Ride height at each front wheel of a model car is set by sliding this spring seat, of which a year's cars take 200. It is held on a flat top face by an M2 screw, and from the middle of that screw, on the face, the spring's axis lies 6.3 mm to one side and 3.3 mm up; the spring is 5 mm in diameter, of 0.5 mm wire, and pushes with up to 2 N on a seat 1.5 mm behind the screw's middle. The seat must move 0.5 mm either way along the spring and then stay put without twisting, for which the face has a groove 1.2 mm wide and 0.9 mm deep, parallel to the spring, 2.9 mm from the screw on the spring's side and ending 2 mm ahead of the screw's middle; a roof lies 6.3 mm above the face at the spring. It works indoors.

The spring pushes 6.3 mm beside the screw, so 2 N tries to twist the seat with about 13 N mm. A rib 1 mm wide, running in the groove, takes that twist and keeps the seat square while the screw is loosened and reset.

The foot is 1.6 mm thick, with a slot that lets it slide 0.5 mm either way. From its rear edge a blade 1.2 mm thick reaches sideways to the spring and ends in a round seat 5.2 mm across. A spigot 0.8 mm long enters the coil, so the spring can't slip off.

The blade bends where it leaves the foot. There 2 N acts 2.9 mm away on a section about 3 x 1.2 mm, which makes 8 MPa.

PLA is strong enough and doesn't need to flex. I print it solid, lying on the back of the blade, so that the blade bends along its layers.

CAD program (CadQuery, mm):

```python
"""Spring cap. Origin: under its foot, on the screw. The spring lies toward -x and stands out along +y."""

import cadquery as cq

LEAD_IN = 0.3
M2_CLEAR = 2.2
SEAM_Z = 18.7
SPRING_Z = 22
SPRING_D = 5
SPIGOT_D = 3.6
CAP_SPIGOT = 0.8
CAP_REACH, CAP_W, CAP_T, CAP_BLADE, CAP_TAIL = 6.3, 5.4, 1.6, 1.2, 2.1
CAP_RIB_AT, CAP_RIB = 2.9, (1, 4, 0.7)  # runs in the groove of the face under the foot
CAP_SET = 0.5  # each cap slides this far either way under its screw, which sets that wheel's ride height

back, rise, seat_r = -CAP_W / 2, SPRING_Z - SEAM_Z, SPRING_D / 2 + 0.1
toe = -CAP_RIB_AT - CAP_RIB[0] / 2

foot = cq.Workplane("XY", origin=(toe, 0, 0)).box(CAP_TAIL - toe, CAP_W, CAP_T, centered=(False, True, False))
rib = cq.Workplane("XY", origin=(-CAP_RIB_AT, back, -CAP_RIB[2])).box(*CAP_RIB, centered=(True, False, False))
blade = (
    cq.Workplane("XZ", origin=(0, back + CAP_BLADE, 0))
    .moveTo(-CAP_REACH - seat_r, 0)
    .lineTo(-CAP_TAIL, 0)
    .lineTo(-CAP_TAIL, CAP_T)
    .lineTo(seat_r - CAP_REACH, rise)
    .threePointArc((-CAP_REACH, rise + seat_r), (-CAP_REACH - seat_r, rise))
    .close()
    .extrude(CAP_BLADE)
)
spigot = cq.Workplane(
    obj=cq.Solid.makeCone(
        SPIGOT_D / 2,
        SPIGOT_D / 2 - LEAD_IN,
        CAP_SPIGOT,
        pnt=cq.Vector(-CAP_REACH, back + CAP_BLADE, rise),
        dir=cq.Vector(0, 1, 0),
    )
)
slot = cq.Workplane("XY").slot2D(2 * CAP_SET + M2_CLEAR, M2_CLEAR, 90).extrude(CAP_T)

result = foot.union(rib).union(blade).union(spigot).cut(slot)
```
